This fixed axle joins a load wheel to its support on a rail-hung robot. Positions run outward from the inner bearing's inner face.

| From, mm | Neighbour |
|---|---|
| 0 to 16 | two bearings, 10 mm bore, inner rings about 15 mm over the shoulder |
| 16 to 22 | spacer |
| 22 to 34 | support, 10 mm reamed bore |
| 34 to 35.6 | M8 washer |
| 35.6 to 44.8 | M8 lock nut |

- The rail's web stands 7 mm inward of zero.
- The wheel load acts at 7 mm: 110 N steady, 1 kN at worst.
- The nut must clamp the whole stack. Only the axle's inner end is free to be held meanwhile.
- Damp air; 240 a year.

As a cantilever, the axle is most stressed where it enters the support, 15 mm from the load. 1000 × 15 = 15 N m on a 10 mm section gives 153 MPa. Heat-treated 42CrMo4 carries that with ample margin, and I turn it from bar.

A head 14.5 mm across and 2.5 mm high bears on the inner ring only and leaves 4.5 mm to the web. The 9.99 mm seat is 33.5 mm long and ends 0.5 mm inside the support's outer face, so the nut clamps the stack and not the axle's own shoulder. A 2 mm relief lets the M8 thread run out under the washer. The tip stands 1.7 mm beyond the nut.

A 5 mm hexagon socket, 4 mm deep, is broached in the head, so that a key can hold the axle against the nut. Zinc protects it, with the fits masked.

The part in CadQuery (millimetres):

```python
"""Wheel axle."""

import math
import cadquery as cq

CHEEK_X = 32
CHEEK_T = 12
WHEEL_X = 8
HUB_LIP = 2
AXLE_D = 10
AXLE_GRIP = CHEEK_X + CHEEK_T - WHEEL_X
PITCH = {3: 0.5, 4: 0.7, 5: 0.8, 6: 1, 8: 1.25, 10: 1.5, 12: 1.75, 16: 2}


def headed_pin(head, head_h, d, length, thread, thread_l, relief):
    """Half section of a pin: its head below z = 0, a bearing seat, a relief and a thread for the lock nut."""
    seat, root, tip = d / 2 - 0.005, thread / 2 - 0.72 * PITCH[thread], length + thread_l
    return [(0, -head_h), (head / 2 - 0.5, -head_h), (head / 2, 0.5 - head_h), (head / 2, 0), (seat, 0), (seat, length - 0.5), (seat - 0.5, length), (root, length),
            (root, length + relief), (thread / 2, length + relief), (thread / 2, tip - 1), (thread / 2 - 1, tip), (0, tip)]


AXLE_L, AXLE_THREAD, AXLE_THREAD_L, AXLE_RELIEF = AXLE_GRIP - HUB_LIP - 0.5, 8, 13, 2
AXLE_PROFILE = headed_pin(14.5, 2.5, AXLE_D, AXLE_L, AXLE_THREAD, AXLE_THREAD_L, AXLE_RELIEF)
AXLE_SOCKET = 5
SOCKET_DEPTH = 4
CHIP_ROOM = 1.5

top = AXLE_PROFILE[0][1]
r, depth = AXLE_SOCKET / 2, SOCKET_DEPTH + CHIP_ROOM

bore = (
    cq.Workplane("XZ", origin=(0, 0, top))
    .polyline([(0, 0), (r, 0), (r, depth), (0, depth + 0.6 * r)])
    .close()
    .revolve(360, (0, 0, 0), (0, 1, 0))
)
hexagon = (
    cq.Workplane("XY", origin=(0, 0, top))
    .polygon(6, (AXLE_SOCKET + 0.05) / math.cos(math.radians(30)))
    .extrude(SOCKET_DEPTH)
)

result = (
    cq.Workplane("XZ")
    .polyline(AXLE_PROFILE)
    .close()
    .revolve(360, (0, 0, 0), (0, 1, 0))
    .cut(bore)
    .cut(hexagon)
)
```
